Gas struts hold up the two doors of a machine hood. Their fixed ends hang on hood walls of only 1.5 mm steel. Design the piece that spreads each strut's thrust over its wall; 200 a year, used on left and right walls alike.

Datum: the strut's pivot axis, square to the wall.

- A round boss, 20 mm in diameter, stands on the axis. The strut pushes 19 mm from the wall, with up to 350 N at full length and up to about 475 N when the door is shut and its gas is squeezed.
- A door stop, a 30 x 4 mm edge about 26 mm behind and 9 mm above the axis, stands 25 mm out and takes up to 600 N when the door reaches its end.
- A roof bar ends here, 58.5 to 83.5 mm behind the axis and 60.5 to 68.5 mm above it, and needs support.
- The roof sheet is 68.5 mm above the axis.
- The door's frame swings past 8 mm from the wall.

The thrust acts well off the wall, so it bends the sheet more than it pushes it. At 19 mm, 475 N gives about 9.0 N m. A 110 mm width of 1.5 mm sheet would see some 220 MPa. A 4 mm plate sees 31 MPa, or about 50 MPa under 600 N at the door stop's tip, and leaves 4 mm to the passing door frame.

The plate is laser-cut S235, 215 x 130 mm, with 8 mm corners, welded flat to the wall. It reaches 90 mm forward of the axis and 125 mm back, so the door stop and the end of the roof bar both land on it. Its top edge is 65 mm above the axis: 4.5 mm past the bar's lower edge for a weld, and 3.5 mm below the roof.

It is equally high above and below the axis. Turned over, the same plate fits the opposite wall. A 20.3 mm hole locates the boss for welding. At 20 mm it would leave the 20 mm boss no play, and a laser-cut hole might not let it in; the 0.3 mm lets the boss sit at most 0.15 mm off the axis.

CAD program (CadQuery, mm):

```python
"""Strut plate."""

import cadquery as cq

GUSSET_T = 4
BOSS_D = 20
BOSS_PLAY = 0.3  # lets the boss into a laser-cut hole
STRUT_PLATE = ((-90, 125), 130)


def mid(pair):
    return (pair[0] + pair[1]) / 2


def span(pair):
    return pair[1] - pair[0]


doubler = (
    cq.Workplane("XY")
    .center(mid(STRUT_PLATE[0]), 0)
    .rect(span(STRUT_PLATE[0]), STRUT_PLATE[1])
    .extrude(GUSSET_T)
    .edges("|Z")
    .fillet(8)
    .cut(cq.Workplane("XY").circle((BOSS_D + BOSS_PLAY) / 2).extrude(GUSSET_T))
)

result = doubler
```
